Connects hub and rim of a 560 mm wheelchair drive wheel. Datum: the hub's outer face, on the wheel's axis.

- Hub: 60 mm face with a 41.8 mm spigot 2 mm long; six M5 screws on a 51 mm circle.
- A 130 mm clamping flange lies on the outboard side. Six more M5 screws join it to the web on a 114 mm circle, turned 30° from the first.
- Rim: aluminium hoop with an inward leg from radius 237.5 to 247.5 mm. The leg's outboard face is 21 mm inboard of the datum.
- Behind it, a gear housing's screw heads reach to 27 mm inboard of the datum, out to radius 113 mm.
- Loads at the tyre: 680 N radial, 200 N sideways, 44 N m of torque.
- Outdoors; 20 a year.

The rim leg sits 21 mm inboard of the hub face, so the web has to be dished anyway. I use that: a cone resists side load better than a flat disc of the same sheet.

Spinning makes this shape over one simple mandrel, which suits 20 a year; a press tool would not pay. 5052 spins and welds well, and 2.5 mm keeps the wheel light.

The centre is flat to 136 mm diameter, so the 130 mm flange lies fully on it. Side load then enters the sheet at 65 mm radius instead of the hub's 30. The cone falls from there to radius 228, where a flat ring runs to 243. That overlaps the rim leg by 5.5 mm and leaves 4.5 mm of leg bare for the weld.

A 42 mm bore centres the web on the hub. Side stiffness should be proved on a loaded wheel.

The part in build123d (millimetres):

```python
"""Wheel web. z runs outboard along the wheel's axis; the hub's outer face, the brief's datum, lies at z = 94."""

import math
from build123d import *

CLEAR = {3: 3.4, 4: 4.5, 5: 5.5, 6: 6.6, 8: 9, 10: 11}  # clearance holes, ISO 273


def polar(radius, angle, centre=(0, 0)):
    return (centre[0] + radius * math.cos(math.radians(angle)), centre[1] + radius * math.sin(math.radians(angle)))


def ring_of(radius, count, start=0, centre=(0, 0)):
    return [polar(radius, start + 360 * k / count, centre) for k in range(count)]


HALF_TRACK = 290
FRAME_Y = 200  # outer face
PLATE_T = 8
PLATE_Y = FRAME_Y + PLATE_T
HUB_PILOT, HUB_BOLTS, HUB_FACE = 42, ring_of(25.5, 6), 94
WEB_T, WHEEL_Z = 2.5, HALF_TRACK - PLATE_Y
WEB_SECTION = [(HUB_PILOT / 2, HUB_FACE), (68, HUB_FACE), (228, WHEEL_Z - 9), (243, WHEEL_Z - 9)]
WEB_TOP = HUB_FACE + WEB_T
WEB_BOLTS = ring_of(57, 6, 30)


def outline(corners):
    """A face through corners (x, y) or (x, y, radius)."""
    with BuildSketch() as sketch:
        with BuildLine():
            Polyline(*[c[:2] for c in corners], close=True)
        make_face()
        for x, y, *radius in corners:
            if any(radius):
                fillet(sketch.vertices().sort_by_distance((x, y, 0))[0], radius[0])
    face = sketch.sketch.face()
    return face if face.normal_at().Z > 0 else -face


def turned(outside, bore=None):
    """A round blank about z from its two profiles."""
    bore = bore or [(0, outside[0][1]), (0, outside[-1][1])]
    with BuildPart() as blank:
        with BuildSketch(Plane.XZ):
            add(outline(outside + bore[::-1]))
        revolve(axis=Axis.Z)
    return blank.part


def rods(points, d, start, end):
    """Cylinders along z at the points: bosses to add, or holes to take away."""
    return [Solid.make_cylinder(d / 2, abs(end - start), Plane((x, y, min(start, end)))) for x, y in points]


with BuildPart() as web:
    add(turned([(r, z + WEB_T) for r, z in WEB_SECTION], WEB_SECTION))
    add(rods(HUB_BOLTS + WEB_BOLTS, CLEAR[5], HUB_FACE, WEB_TOP), mode=Mode.SUBTRACT)

result = web.part
```
